A battery cell's aluminium case is not earthed and stands against its neighbours on a metal tray. It needs an insulating skin.
- Case: 173.4 × 71.5 × 203.8 mm, upright corners 4 mm, lower edge rounded 0.8 mm.
- With the skin on, the body may measure at most 174.2 × 72.5 mm.
- A 0.3 mm plastic sheet is glued under the base afterwards, its edge 0.8 mm inside the case outline. Creepage from bare metal past that edge to the tray: at least 14 mm.
- Another sheet covers the lid. A Ø3 mm sight hole in it, centred 80.5 mm from the middle of the length, must show bare metal.
- End plates press on the broad faces, which must stay even.
- −20 to 55 °C, 10 million cells a year.

A thin film insulates the sides at the least thickness, so I use self-adhesive PET of 0.1 mm, wound once round the case. The turn closes with a 15 mm lap on a narrow side. The lap's double thickness therefore stays off the clamped faces, and the body grows to only 173.7 × 71.7 mm.

The lower end is turned in by 17 mm all round. The bottom sheet's edge lies 0.8 mm in, which leaves 16.2 mm of creepage to the bare metal.

The upper end is turned in by only 3.5 mm. That holds it under the top sheet and ends 1.2 mm short of the sight hole.

Cuts at the corners would open a path to the case just where cells touch. The film is therefore turned in whole, and its pleats are ironed flat.

The part in CadQuery (millimetres):

```python
"""Wrap. One turn of film, lapped on a narrow side; its ends are turned in over lid and floor without a cut."""

import cadquery as cq

WIDTH, DEPTH, HEIGHT = 173.7, 71.7, 204.6
EDGE = 0.2
FILM, SHEET = 0.1, 0.3
LAP = 15
TOP_FLAP, BOTTOM_FLAP = 3.5, 17  # the wrap's turned-in ends; over 14 of creepage to a tray
CREASE_R = 0.8
CAN_W, CAN_D, CAN_R = WIDTH - 3 * FILM, DEPTH - 2 * FILM, 4
CAN_Z = SHEET + FILM
CASE_H = HEIGHT - 2 * CAN_Z


def can_outline(inset=0):
    return (
        cq.Sketch()
        .rect(CAN_W - 2 * inset, CAN_D - 2 * inset)
        .vertices()
        .fillet(max(CAN_R - inset, EDGE))
        .reset()
    )


def can_form(inset, height):
    """The can's outside with its round lower edge, set in by inset."""
    return (
        cq.Workplane("XY", origin=(0, 0, inset))
        .placeSketch(can_outline(inset))
        .extrude(height)
        .faces("<Z")
        .edges()
        .fillet(CREASE_R - inset)
    )


# the pleats at the corners are ironed flat
lap = cq.Workplane("XY", origin=(CAN_W / 2 + FILM, 0, CREASE_R)).box(
    2 * FILM, LAP, CASE_H - CREASE_R, centered=(True, True, False)
)
wrap = can_form(-FILM, CASE_H + 2 * FILM).union(lap).cut(can_form(0, CASE_H))
for z, flap in ((-FILM, BOTTOM_FLAP), (CASE_H, TOP_FLAP)):
    opening = cq.Workplane("XY", origin=(0, 0, z)).placeSketch(can_outline(flap)).extrude(FILM)
    wrap = wrap.cut(opening)

result = wrap
```
